At the output of a robot joint, this part holds a crossed roller bearing of 30 x 55 x 10 mm and a lip seal of 38 x 48 x 4 mm. Measure from the housing's front face. The housing is 84 mm across and bored to 70 mm, with the mouth widened to 71.5 mm for 1.35 mm to take an O-ring of 70 x 1 mm. The bearing lies from 3 mm outside the face to 7 mm inside. Behind it comes a sleeve that enters the 55 mm seat and steps out to 70 mm at 10 mm inside. Twelve M3 x 50 screws on a 62 mm circle run through the sleeve to threads 38.3 mm inside, and their force must pass through the bearing's outer ring. The next link turns 8 mm outside the face. The joint sees 100 N m of tilt and IP66 conditions; 900 a year.

Seal bore, bearing seat and pilot must share one axis, so this is turned from 6061-T6 tube, then drilled and counterbored. The 55 mm seat ends in a shoulder that presses on the bearing's outer ring. Everywhere else I leave air: 0.3 mm at the housing's face and 0.3 mm at the sleeve's step. The twelve screws therefore clamp the bearing and can't be held off by the housing.

Tilt loads the worst screw with 4 x 100 / (12 x 0.062) = 540 N, little for a high-strength M3. The 3.2 mm holes leave 1.9 mm of wall to the bearing seat and 2.4 mm to the pilot. Counterbores 3.3 mm deep sink the heads 0.3 mm below the front, which itself stays 0.5 mm off the turning link. The pilot is 69.96 mm across, so the O-ring has 0.77 mm of room for its 1 mm cord. The screw holes lead inside past that O-ring, so each screw is set with threadlocker that seals both its thread and its head; left dry, they would let water in.

The model, in CadQuery:

```python
"""Large front ring. Bears on the roller bearing alone, so that its screws clamp bearing, sleeve and circular spline to the housing's wall.
The housing's front face lies at z = -42, and -z points out of the housing."""

import cadquery as cq

EDGE = 0.5  # lead-in chamfer
FINE = 0.3  # chamfer on thin walls
SLIP = 0.04  # play of a pilot, off the shaft
RELIEF = 0.3  # left open beside a face that is clamped, so that only that face bears
SINK = {2: 4.2, 2.5: 5, 3: 6, 4: 7.5, 5: 9.5}  # counterbores for ISO 4762
RUNNING_GAP = 0.5  # between a front ring and the next link

SEAL = 4  # width of both lip seals
RING_SKIRT = 3  # from the roller bearing to the sleeve's step; the front ring ends RELIEF short of it

od, front, z_face = 84, 50, -42
roller_od, roller_w, seal_od = 55, 10, 48
spline_od = 70
ring_circle, ring_screws, ring_screw = 62, 12, 3

# places along the joint's axis: z = 0 is the side port's axis, the output faces -z
z_nose = -front + RUNNING_GAP
z_roller = z_nose + SEAL + EDGE
z_clamp = z_roller + roller_w
z_sleeve = z_clamp + RING_SKIRT
ring_seat = z_nose + ring_screw + FINE  # under the heads of the ring screws

r, pilot, back, skirt = od / 2, (spline_od - SLIP) / 2, z_face - RELIEF, z_sleeve - RELIEF
seal_r, roller_r = seal_od / 2, roller_od / 2
ring_hole = ring_screw + 0.2

ring = (
    cq.Workplane("XZ")
    .polyline([
        (seal_r, z_nose + FINE), (seal_r + FINE, z_nose),
        (r - EDGE, z_nose), (r, z_nose + EDGE),
        (r, back - FINE), (r - FINE, back),
        (pilot, back),
        (pilot, skirt - FINE), (pilot - FINE, skirt),
        (roller_r + FINE, skirt), (roller_r, skirt - FINE),
        (roller_r, z_roller),
        (seal_r, z_roller),
    ])
    .close()
    .revolve(360, (0, 0), (0, 1))
)

result = (
    ring.faces("<Z").workplane(origin=(0, 0, z_nose))
    .polarArray(ring_circle / 2, 180 / ring_screws, 360, ring_screws)
    .cboreHole(ring_hole, SINK[ring_screw], ring_seat - z_nose)
)
```
